On a drone's landing gear a level crossbar meets each splayed leg. Both are tubes of 18 mm outside and 2 mm wall, and their axes cross at one point, which is your datum. The crossbar leaves at 70° to the upward direction of the leg, and its end stops 14 mm short of the datum.

Design one shell of the split joint that holds them. The split plane contains both axes, and an opposite-handed shell closes from the other side. Square to that plane, the leg has a 3.2 mm hole at the datum and the crossbar a 5.3 mm hole 22 mm out. A hard landing pulls the crossbar out of the joint with 140 N. Mud, wet grass and sun are normal. Four of these go on each aircraft, so 4,000 a year.

A shell that opens on the split plane moulds without side cores, so I use PA6-GF30 with walls of about 3 mm round both tubes. It covers 36 mm of the leg and reaches 38 mm along the crossbar.

The leg's hole takes an M3 bolt through a boss at the datum. The crossbar can't rely on friction once mud gets in, so a 5 mm peg inside the shell enters its hole and keys it. With a peg in each shell, 140 N makes 70 / 19.6 = 3.6 MPa of shear.

Two ears flank the crossbar 33 mm out. One rises to 3.5 mm above the split plane and has a clearance hole, the other rises to 9.8 mm and has a pilot hole. The facing shell has them the other way round, so a tapping screw goes in from each side. The shell stops 0.4 mm short of the split plane, so the screws squeeze the tubes before the plastic meets.

The part in OpenSCAD (millimetres):

```openscad
// Crossbar tee A. The origin is the datum, X runs up the leg, and the split plane is z = 0.

$fn = 96;

PILOT_D = 2.4;
LEG_SPLAY = 20;
GEAR_D = 18;
GEAR_WALL = 2;
TEE_R = 12;
TEE_GAP = 0.4;
TEE_RUN = 18;
TEE_BRANCH = 38;
TEE_EAR = [33, 14.5];
TEE_EAR_H = [3.5, 9.8];
TEE_BOSS = 12.6;
PEG_AT = 22;  // a peg in each shell keys the branch tube
PEG_D = 5;
SIDES = [1, -1];
SCREW_D = 3.3;
DRAFT = 2;
eps = 0.01;

angle = 90 - LEG_SPLAY;

// A half round along X; its ends lean in by the draft.
module shell(r, start, end) {
    top = r + 1;
    lean = top * tan(DRAFT);
    intersection() {
        translate([start - 1, 0, 0])
            rotate([0, 90, 0])
                cylinder(r = r, h = end - start + 2);
        rotate([90, 0, 0])
            linear_extrude(2 * r + 2, center = true)
                polygon([[start, 0], [end, 0], [end - lean, top], [start + lean, top]]);
    }
}

// A block with rounded corners that narrows by the draft on the way up.
module ear(size, h, r) {
    hull()
        for (z = [0, h - eps])
            translate([0, 0, z])
                linear_extrude(eps)
                    offset(r = r)
                        square([for (s = size) s - 2 * r - 2 * z * tan(DRAFT)], center = true);
}

module tee_seats() {
    r = GEAR_D / 2;
    rotate([0, 90, 0])
        cylinder(r = r, h = 120, center = true);
    rotate([0, 0, angle])
        rotate([0, 90, 0])
            rotate_extrude()
                polygon([[0, 0], [r - 1, 0], [r - 1, 7], [r, 9], [r, 90], [0, 90]]);
}

difference() {
    union() {
        difference() {
            union() {
                shell(TEE_R, -TEE_RUN, TEE_RUN);
                rotate([0, 0, angle]) {
                    shell(TEE_R - 0.2, 0, TEE_BRANCH);
                    for (i = [0, 1])
                        translate([TEE_EAR[0], SIDES[i] * TEE_EAR[1], 0])
                            ear([9, 11], TEE_EAR_H[i], 4);
                }
                cylinder(r1 = 4, r2 = 4 - TEE_BOSS * tan(DRAFT), h = TEE_BOSS);
            }
            tee_seats();
        }

        peg_h = GEAR_WALL + 0.8;
        rotate([0, 0, angle])
            translate([PEG_AT, 0, GEAR_D / 2 - GEAR_WALL - 0.3])
                cylinder(r1 = PEG_D / 2 - peg_h * tan(DRAFT), r2 = PEG_D / 2, h = peg_h);
    }

    // one ear takes a screw's head, the other a thread
    rotate([0, 0, angle])
        for (i = [0, 1])
            translate([TEE_EAR[0], SIDES[i] * TEE_EAR[1], -eps])
                cylinder(d = [SCREW_D, PILOT_D][i], h = TEE_BOSS + 2 * eps);

    translate([0, 0, -eps])
        cylinder(d = SCREW_D, h = TEE_BOSS + 1);

    // the gap at the split plane
    translate([-60, -60, -1])
        cube([120, 120, 1 + TEE_GAP]);
}
```
